Left wing panel of an aircraft of up to 750 g; 5,000 a year. Datum: root leading edge on the aircraft's centreline, in the chord plane; x outboard, y aft, z up, in mm.

- Root at x 39.2, chord 176. At least 4 square decimetres with the aileron; x at most 425.
- Lift of 12.8 N in a 4 g turn, carried by a 7.5 mm carbon tube at y 51, z 2.5, x 41 to 281.
- Plastic root fitting, y 28 to 116, gripping the skin for 17 above and 26 below. Its connector board, 39 x 13.6, is centred on y 77 and ends at x 47.8; the leads behind it need room to x 55.5.
- Fuselage side aft of the fitting: x 37 at y 125, 33 at y 150, 25 at y 180. The root follows it with a gap of 0.5.
- Aileron x 88 to 318, chord 45, moving 21 degrees each way on a film 210 x 14.
- Aileron servo, 20 x 8.4 x 17, its shaft 40 ahead of the hinge near x 195.
- Motor pod at x 125: two 4.4 posts through the wing at x 114 and 136, y 30; controller 11 x 24 x 4 at y 27, with the motor's plug, 11.8 x 5.2, ahead of it.
- Light lens at the tip's leading corner.
- Leads from the root to all of these, laid in from outside. Their in-line plugs stand on edge: the controller's, 13.6 x 5.2, at x 73 to 88, y 73; the servo's, 10.2 x 4.2, at x 98 to 122, and the light's, 5.5 x 4.2, at x 74 to 82.5, both at y 84.

The panel must be light, hold its shape and take in many parts. Bead foam, steam moulded and parted in the chord plane, does this in one shot.

The section is nominally 11% thick with 2% camber. The carbon tube then lies near the thickest part at the root, and 2.8 mm of foam still covers it at its outer end. The chord falls from 176 to 107 mm at x 352, and the rounded tip ends at x 365. The trailing edge stays 3 mm thick so that beads fill it.

A core rod forms the 7.6 mm bore for the tube. Posts hold that rod straight and leave two slots, 4 x 10 mm, in the underside. Servo, controller and lead channels also open downward, so they release from the mould and the leads beyond the in-line plugs can be lifted out.

The aileron bay leaves 3 mm at each end. Its edge is bevelled for the travel, then slit 0.4 mm wide for the film, which is glued on both faces.

Beads need webs of about 3 mm to fill, and this places two of the hollows. The room for the leads behind the connector board starts at y 58, which leaves 3.2 mm of foam beside the bore; from y 56.5, 1 mm clear of the board's edge, it would leave 1.7 mm. The board itself starts at y 57.5, but ends at x 47.8, and this foam begins at x 48.3. The light's channel bends at x 178, y 33, and so passes the outer slot with 3.2 mm between them; a bend at y 38 would leave 1.3 mm.

The part in FreeCAD (millimetres):

```python
"""Wing left."""

import math
import FreeCAD as App
import Part
from FreeCAD import Vector

DRAFT = 1
GLUE = 0.05
FIT = 0.1
BOSS_D = 4.4
ROOT_X, ROOT_CHORD, TIP_X = 39.2, 176, 352
LEAD_SWEEP, TRAIL_SWEEP = 5, 7.5
WING_THICK, WING_CAMBER = 0.11, 0.02
TRAIL_EDGE = 3  # thick enough for beads to fill
WING_TIP = [(356, 28.5, 127, 0.92), (360, 32, 113, 0.73), (363, 38, 97, 0.48), (365, 50, 76, 0.16)]  # x, leading y, trailing y, share of thickness
LENS_END, LENS_SLANT = 65, 10
AILERON_X, AILERON_CHORD, END_GAP = (88, 318), 45, 3
HINGE_GAP, HINGE_BEVEL, UNDER_BEVEL = 1.4, 12, 22
HINGE_STRIP_L = 210
STRIP_W = 14
HINGE_SLIT, HINGE_SLIT_DEEP, HINGE_SLIT_R = 0.4, STRIP_W / 2 + 0.3, 12  # width, depth from the hinge line, radius of its run-out
HORN_X = 203
AXIS_Z = 2.5  # the carbon tube lies at this height
SPAR_Y = 51
SLEEVE_D, SLEEVE_X = 7.5, (41, 281)
CRADLE_X, CRADLE = 149, (4, 10)  # slots left by the posts that carry the core of the sleeve's bore
CHANNEL_Z, CHANNEL_W, POWER_CHANNEL_W, LIGHT_CHANNEL_W = -1.8, 4.6, 5.6, 2.2
PLUG_WELL_X = (66, 128)
PLUG_WELL_Z = 7
DRIVE_WELL_X = (60, 106)
DRIVE_WELL_Z = 8.2
FITTING_Y, FITTING_DEEP, FITTING_TOP, FITTING_BOTTOM, FITTING_CORNER = (28, 116), 9, 17, 26, 10
PLUG_Y = 77
WING_BOARD = (39, 13.6)
BOARD_ROOM_X, BOARD_ROOM_Y = 55.5, 58  # its front wall leaves a web of 3.2 beside the sleeve's bore
SOCKET_END = 119
NACELLE_X = 125
POST_X = 11
POST_Y = 30
ESC, ESC_Y, ESC_TOP = (11, 24, 4), 27, CHANNEL_Z + 0.5
NOSE_Y, JOINT_Y, POD_END = -131, -70, 208
NOSE = [(NOSE_Y, 22.5, 4.5, 28), (-129.5, 25.5, 7, 32), (-125, 27.5, 8.5, 37.5), (-115, 30.5, 11.5, 44),
        (-100, 33.5, 16.5, 50), (-85, 35.8, 20.5, 53.5), (JOINT_Y, 37.3, 24.5, 55.5)]
POD = [NOSE[-1], (-30, 38.8, 32.5, 58), (10, 39, 36, 58), (55, 39, 37, 58), (100, 39, 34.5, 55), (125, 37, 31.5, 50),
       (150, 33, 27, 42), (180, 25, 19.5, 29), (POD_END, 12.5, 11.5, 13)]
SERVO = (20, 8.4, 17)
SERVO_AXIS = 5
SERVO_LUG = 4
LUG_DROP = 4
ARM_R = 12
WING_SERVO_Z = -1
ROD_Z = 2.6
LINK_L = 40
HORN_H = 13.5
AILERON_SEATS = (-2.4, 5.8)
DRIVE_PLUG = (13.6, 5.2)
MOTOR_PLUG = (11.8, 5.2)
SIDES = (1, -1)


def tan(degrees):
    return math.tan(math.radians(degrees))


def lead(x):
    return (x - ROOT_X) * tan(LEAD_SWEEP)


def trail(x):
    return ROOT_CHORD - (x - ROOT_X) * tan(TRAIL_SWEEP)


def oblong(x0, x1, y0, y1):
    return [(x0, y0), (x1, y0), (x1, y1), (x0, y1)]


def paired(half, centre=0):
    """A symmetric outline from its points on one side."""
    return [(centre + x, y) for x, y in half] + [(centre - x, y) for x, y in reversed(half)]


def grown(points, by):
    turn = math.copysign(1, sum(a[0] * b[1] - a[1] * b[0] for a, b in zip(points, points[1:] + points[:1])))
    normals = [Vector(b[1] - a[1], a[0] - b[0], 0).normalize() * turn for a, b in zip(points, points[1:] + points[:1])]
    return [Vector(*p) + (m + n) * (by / (1 + m.dot(n))) for p, m, n in zip(points, normals[-1:] + normals, normals)]


def prism(points, z0, z1, draft=0):
    """The outline, true at height 0, drawn out from z0 to z1; its walls lean outward from height 0 by the draft."""
    levels = [z0, 0, z1] if z0 < 0 < z1 and draft else [z0, z1]
    wires = []
    for z in levels:
        corners = [Vector(p.x, p.y, z) for p in grown(points, abs(z) * tan(draft))]
        wires.append(Part.makePolygon(corners + corners[:1]))
    return Part.makeLoft(wires, True, True)


def pocket(points, floor, mouth, draft=DRAFT):
    """The outline, true at its floor, widening toward its mouth."""
    return prism(points, *sorted((0, mouth - floor)), draft).translated(Vector(0, 0, floor))


def peg(x, y, d, tip, root, draft=DRAFT / 2):
    """A round boss or core pin, of diameter d at its tip and thicker toward its root."""
    length = abs(root - tip)
    way = Vector(0, 0, math.copysign(1, root - tip))
    return Part.makeCone(d / 2, d / 2 + length * tan(draft), length, Vector(x, y, tip), way)


def about(x, y, size):
    return oblong(x - size[0] / 2, x + size[0] / 2, y - size[1] / 2, y + size[1] / 2)


def channel(path, width):
    """The outline of a groove along a path."""
    ways = [Vector(b[0] - a[0], b[1] - a[1], 0).normalize() for a, b in zip(path, path[1:])]
    normals = [Vector(w.y, -w.x, 0) for w in ways]
    out = [(m + n) * (width / 2 / (1 + m.dot(n))) for m, n in zip(normals[:1] + normals, normals + normals[-1:])]
    return [(p[0] + o.x, p[1] + o.y) for p, o in zip(path, out)] + [(p[0] - o.x, p[1] - o.y) for p, o in zip(path[::-1], out[::-1])]


def airfoil(station, nose, tail, thick, camber=0, grow=0):
    """A NACA four-digit section of the given thickness in mm, with a blunt trailing edge."""
    def point(u, way):
        s = 0.01 * u + 0.99 * u * u
        half = 5 * thick * (0.2969 * u - 0.126 * u ** 2 - 0.3516 * u ** 4 + 0.2843 * u ** 6 - 0.1036 * u ** 8) + TRAIL_EDGE / 2 * s
        mean = camber * thick * (1 - ((s - 0.4) / (0.4 if s < 0.4 else 0.6)) ** 2)
        return Vector(nose + s * (tail - nose), mean + way * half, 0)

    curves = []
    for way in SIDES:
        points = []
        for k in range(15):
            along = (point(k / 14 + 1e-4, way) - point(k / 14, way)).normalize()
            out = Vector(-along.y, along.x, 0) * way if k else Vector(-1, 0, 0)
            p = point(k / 14, way) + out * max(grow, grow * (1 - (k / 14) ** 16))
            points.append(Vector(station, p.x if k < 14 else tail, p.y))
        curve = Part.BSplineCurve()
        curve.interpolate(Points=points, Parameters=[float(k) for k in range(15)])
        curves.append(curve)
    curves.append(Part.LineSegment(curves[0].EndPoint, curves[1].EndPoint))
    return Part.Wire([c.toShape() for c in curves])


def wing_section(x, grow=0):
    return airfoil(x, lead(x), trail(x), WING_THICK * (trail(x) - lead(x)), WING_CAMBER / WING_THICK, grow)


def wing_panel(x0, x1, grow0=0, grow1=0):
    return Part.makeLoft([wing_section(x0, grow0), wing_section(x1, grow1)], True, True)


def wing_tip(rows, start=()):
    thick = WING_THICK * (trail(TIP_X) - lead(TIP_X))
    sections = [*start, *(airfoil(x, a, b, thick * share, WING_CAMBER / WING_THICK) for x, a, b, share in rows)]
    return Part.makeLoft(sections, True, False, False, 8)


def even(rows, count):
    """Rows at even steps, on curves that pass through the given ones and never overshoot them."""
    steps = [math.hypot(b[0] - a[0], max(abs(v - u) for u, v in zip(a[1:], b[1:]))) for a, b in zip(rows, rows[1:])]
    rates = [[(v - u) / h for u, v in zip(a, b)] for a, b, h in zip(rows, rows[1:], steps)]
    slopes = [rates[0], *([2 * p * q / (p + q) if p * q > 0 else 0 for p, q in zip(a, b)] for a, b in zip(rates, rates[1:])), rates[-1]]
    out = []
    for i in range(count):
        s, k = i * sum(steps) / (count - 1), 0
        while k < len(steps) - 1 and s > steps[k]:
            s, k = s - steps[k], k + 1
        t, h = s / steps[k], steps[k]
        out.append([(1 + 2 * t) * (1 - t) ** 2 * a + t * (1 - t) ** 2 * h * p + t * t * (3 - 2 * t) * b + t * t * (t - 1) * h * q
                    for a, b, p, q in zip(rows[k], rows[k + 1], slopes[k], slopes[k + 1])])
    return out


def pod_half(y):
    rows = even(POD, 200)
    return min(rows, key=lambda r: abs(r[0] - y))[1]


AILERON_HINGE = App.Placement(Vector(HORN_X, trail(HORN_X) - AILERON_CHORD, 0), App.Rotation(Vector(0, 0, 1), -TRAIL_SWEEP))
WING_SERVO_Y = -math.sqrt(LINK_L ** 2 - (AILERON_SEATS[0] - HORN_H - WING_SERVO_Z + ARM_R) ** 2)
POWER_ROUTE = [(50, 73), (NACELLE_X - 14, 73), (NACELLE_X, 59), (NACELLE_X, ESC_Y)]
SERVO_ROUTE = [(50, 84), (150, 84), (183, 79)]
LIGHT_ROUTE = [(140, 84), (178, 33), (TIP_X + 2, 47)]  # its bend leaves a web of 3.2 at the outer slot


def hinge_room(hinge, way):
    """All that lies aft of the bevelled face on one side of a hinge line: way is -1 for the fixed edge, 1 for the moving one."""
    gap = HINGE_GAP / 2
    profile = [(way * (gap + 12 * tan(UNDER_BEVEL)), -12), (way * gap, 0), (way * (gap + 16 * tan(HINGE_BEVEL)), 16), (80, 16), (80, -12)]
    upright = App.Placement(Vector(0, 0, 0), App.Rotation(Vector(1, 1, 1), 120))  # turns x to y, y to z and z to x
    return prism(profile, -160, 160).transformed((hinge * upright).toMatrix())


def hinge_slit(hinge, way):
    """The slit that takes one half of a hinge strip: way is -1 in the fixed edge, 1 in the moving one."""
    x, y, r, z = HINGE_STRIP_L / 2, way * (HINGE_SLIT_DEEP - HINGE_SLIT_R), HINGE_SLIT_R, -HINGE_SLIT / 2
    outline = [
        Part.LineSegment(Vector(-x, y - r, z), Vector(x, y - r, z)),
        Part.Arc(Vector(x, y - r, z), Vector(x + r, y, z), Vector(x, y + r, z)),
        Part.LineSegment(Vector(x, y + r, z), Vector(-x, y + r, z)),
        Part.Arc(Vector(-x, y + r, z), Vector(-x - r, y, z), Vector(-x, y - r, z)),
    ]
    slit = Part.Face(Part.Wire([c.toShape() for c in outline])).extrude(Vector(0, 0, HINGE_SLIT))
    return slit.transformed(hinge.toMatrix())


def fitting_outline(deep, gap=0):
    (y0, y1), x = FITTING_Y, ROOT_X + FITTING_DEEP
    lean = FITTING_DEEP * tan(DRAFT)
    points = [(ROOT_X, y0), (x, y0 + lean), (ROOT_X + deep, y0 + FITTING_CORNER), (ROOT_X + deep, y1 - FITTING_CORNER), (x, y1 - lean), (ROOT_X, y1)]
    return grown(points, gap)


def fitting_inside(gap=0):
    return wing_panel(ROOT_X - 2, ROOT_X + 30, -1.7 - gap, -0.3 - gap)


def lens_outline(gap=0):
    return [(TIP_X - 5, 0), (TIP_X + 20, 0), (TIP_X + 20, LENS_END + gap - 20 * tan(LENS_SLANT)), (TIP_X - 5, LENS_END + gap + 5 * tan(LENS_SLANT))]


def wing_servo_pocket():
    length, width, height = SERVO
    aft = WING_SERVO_Y - SERVO_AXIS + length
    fore = WING_SERVO_Y - SERVO_AXIS
    top = -ROD_Z
    outline = [(top - height, fore), (top - LUG_DROP - 0.4, fore), (top - LUG_DROP - 0.4, fore - SERVO_LUG),
               (top + 8, fore - SERVO_LUG), (top + 8, WING_SERVO_Y + 8), (top, WING_SERVO_Y + 8),
               (top, aft + SERVO_LUG), (top - LUG_DROP - 0.4, aft + SERVO_LUG), (top - LUG_DROP - 0.4, aft), (top - height, aft)]
    return pocket(grown(outline, GLUE), WING_SERVO_Z + width / 2, -12).transformed(AILERON_HINGE.toMatrix())


def sleeve_bore():
    return Part.makeCylinder(SLEEVE_D / 2 + GLUE, SLEEVE_X[1] - SLEEVE_X[0], Vector(SLEEVE_X[0], SPAR_Y, AXIS_Z), Vector(1, 0, 0))


def cradles():
    """A slot under the middle of the sleeve's bore, and one at its end."""
    return [pocket(about(CRADLE_X, SPAR_Y, CRADLE), AXIS_Z, -12), pocket(about(SLEEVE_X[1] + CRADLE[0] / 2 - 1, SPAR_Y, CRADLE), AXIS_Z + 2.5, -12)]


def make_wing_left():
    root = [(ROOT_X, -10), (ROOT_X, SOCKET_END), *((pod_half(y) + 0.5, y) for y in (128, 140, 153, 166, 180)), (0, 180), (0, -10)]
    plug, esc, step = MOTOR_PLUG[0] / 2 + 3 * FIT, ESC[0] / 2 + FIT, ESC_Y - ESC[1] / 2 + 1
    controller = [(plug, 0), (plug, step), (esc, step + 1), (esc, ESC_Y + ESC[1] / 2 + 1)]
    tip = wing_tip(WING_TIP, [wing_section(TIP_X)]).cut(prism(lens_outline(GLUE), -15, 15, DRAFT / 2))
    wing = wing_panel(20, TIP_X).fuse(tip)
    cuts = [prism(root, -20, 20, DRAFT / 2)]
    # Aileron bay and the slit for its hinge strip
    bay = prism(oblong(AILERON_X[0] - END_GAP, AILERON_X[1] + END_GAP, 60, 200), -11, 15, DRAFT)
    cuts.append(hinge_room(AILERON_HINGE, -1).common(bay))
    cuts.append(hinge_slit(AILERON_HINGE, -1))
    # Seat of the root fitting, and room for its board
    for side, deep in zip(SIDES, (FITTING_TOP, FITTING_BOTTOM)):
        cuts.append(prism(fitting_outline(deep, FIT), *sorted((0, side * 20))).cut(fitting_inside(GLUE)))
    cuts.append(prism(oblong(30, ROOT_X + FITTING_DEEP + FIT, FITTING_Y[0] - 2 * FIT, FITTING_Y[1] + 2 * FIT), -20, 20, DRAFT / 2))
    cuts.append(prism(oblong(30, BOARD_ROOM_X, BOARD_ROOM_Y, PLUG_Y + WING_BOARD[0] / 2 + 1), -20, 20, DRAFT / 2))
    # The spar sleeve is glued into a moulded bore
    cuts.append(sleeve_bore())
    cuts.extend(cradles())
    # Pockets and wire channels in the underside
    cuts.append(wing_servo_pocket())
    cuts.append(pocket(paired(controller, NACELLE_X), ESC_TOP, -12))
    for route, width in ((POWER_ROUTE, POWER_CHANNEL_W), (SERVO_ROUTE, CHANNEL_W), (LIGHT_ROUTE, LIGHT_CHANNEL_W)):
        cuts.append(pocket(channel(route, width), CHANNEL_Z, -12))
    cuts.append(pocket(channel([(x, SERVO_ROUTE[0][1]) for x in PLUG_WELL_X], CHANNEL_W - 3 * FIT), PLUG_WELL_Z, CHANNEL_Z - 1, DRAFT / 2))
    cuts.append(pocket(channel([(x, POWER_ROUTE[0][1]) for x in DRIVE_WELL_X], DRIVE_PLUG[1] + 2 * GLUE), DRIVE_WELL_Z, CHANNEL_Z - 1, DRAFT / 2))
    # Where a channel crosses the bore it opens into it, and leaves no thin skin
    for route, width in ((POWER_ROUTE, POWER_CHANNEL_W), (LIGHT_ROUTE[:2], LIGHT_CHANNEL_W)):
        band = pocket(oblong(60, 200, SPAR_Y - CRADLE[1] / 2, SPAR_Y + CRADLE[1] / 2), AXIS_Z + 1, -12)
        cuts.append(pocket(channel(route, width - 2 * FIT), AXIS_Z, CHANNEL_Z - 1).common(band))
    for side in SIDES:
        cuts.extend(peg(NACELLE_X + side * POST_X, POST_Y, BOSS_D + 0.4, 0, z, DRAFT) for z in (20, -20))
    for tool in cuts:
        wing = wing.cut(tool)
    return wing.removeSplitter()


result = make_wing_left()
Part.show(result)
```
